This is the fixed board under the sitter's hips in a motorised bed, 20,000 a year. From the hip hinge line (y = 0, towards the foot; x from the bed's middle, seen from above), the next hinge line is at y = 250, and hinge eyes of 15 mm radius turn about both lines. Steel bearers run across below at y = 50 and 200, fixed by M6 tee nuts in the board at x = ±250 and ±570 (barrel 7.7 mm, flange 19 x 1.3 mm). A control box hangs below on 4.2 mm tapping screws at x = ±50, y = 78 and 172; cable clips use the same screws at (105, 161), (200, 96), (225, 114) and (250, 132). The screws enter 13 mm. The deck is 1,500 mm wide, with at least 30 mm of soft edging each side. The spread load is 470 N, and a thin pad lies on top.

Plywood 15 mm thick suits this board: it spans only 150 mm between bearers, takes tee nuts and wood screws, and gives a surface for glue. The screws' 13 mm bite stays inside it.

It measures 1,430 x 214 mm. Each long edge stops 18 mm from its hinge line, nearly 3 mm clear of the turning eyes, and 35 mm is left at each side for the edging.

The eight tee nuts go in from above, so that the bearer screws pull them into the wood. Each has an 8 mm hole and a recess 20 mm across and 1.3 mm deep, which sets the flange flush under the pad. Eight 2.8 mm pilot holes place the control box and the clips without measuring. All holes and the outline, with its 5 mm corner radii, are cut on the router in one set-up.

CAD program (FreeCAD, mm):

```python
"""Seat panel."""

import FreeCAD as App
import Part
from FreeCAD import Vector

WIDTH, SEAT = 1500, 250
PLY = 15
GAP, PANEL_IN, PANEL_R = 18, 35, 5  # panel edge to hinge line and to the deck's edge
PANEL_W = WIDTH - 2 * PANEL_IN
BEARER_IN = 50
BEARERS = [BEARER_IN, SEAT - BEARER_IN]
BOLT_X = (-570, -250, 250, 570)
TEE_HOLE = 8
TEE_SEAT = 20
TEE_FLANGE = 1.3
SOCKETS = [(-18, 1), (0, 2), (18, 1)]  # y and columns of the keyed sockets for foot motor, supply and head motor
LID_SCREWS = [(x, y) for x in (-50, 50) for y in (-47, 47)]
CLIP_X, LEAD_CLIP, CLIP_SCREW, PILOT = 200, (105, 172), 11, 2.8  # cable clips, and pilot holes for 4.2 mm screws

TEE_NUTS = [(x, y) for y in BEARERS for x in BOLT_X]
CLIPS = [*[(CLIP_X + 25 * i, SEAT / 2 + y) for i, (y, _) in enumerate(SOCKETS)], LEAD_CLIP]
PILOTS = [(x, SEAT / 2 + y) for x, y in LID_SCREWS] + [(x, y - CLIP_SCREW) for x, y in CLIPS]

panel = Part.makeBox(PANEL_W, SEAT - 2 * GAP, PLY, Vector(-PANEL_W / 2, GAP, 0))
corners = [e for e in panel.Edges if e.BoundBox.ZLength > PLY / 2]
panel = panel.makeFillet(PANEL_R, corners)

holes = []
for x, y in TEE_NUTS:
    holes.append(Part.makeCylinder(TEE_HOLE / 2, PLY + 2, Vector(x, y, -1)))
    holes.append(Part.makeCylinder(TEE_SEAT / 2, TEE_FLANGE + 1, Vector(x, y, PLY - TEE_FLANGE)))
for x, y in PILOTS:
    holes.append(Part.makeCylinder(PILOT / 2, PLY + 2, Vector(x, y, -1)))

result = panel.cut(holes).removeSplitter()
Part.show(result)
```
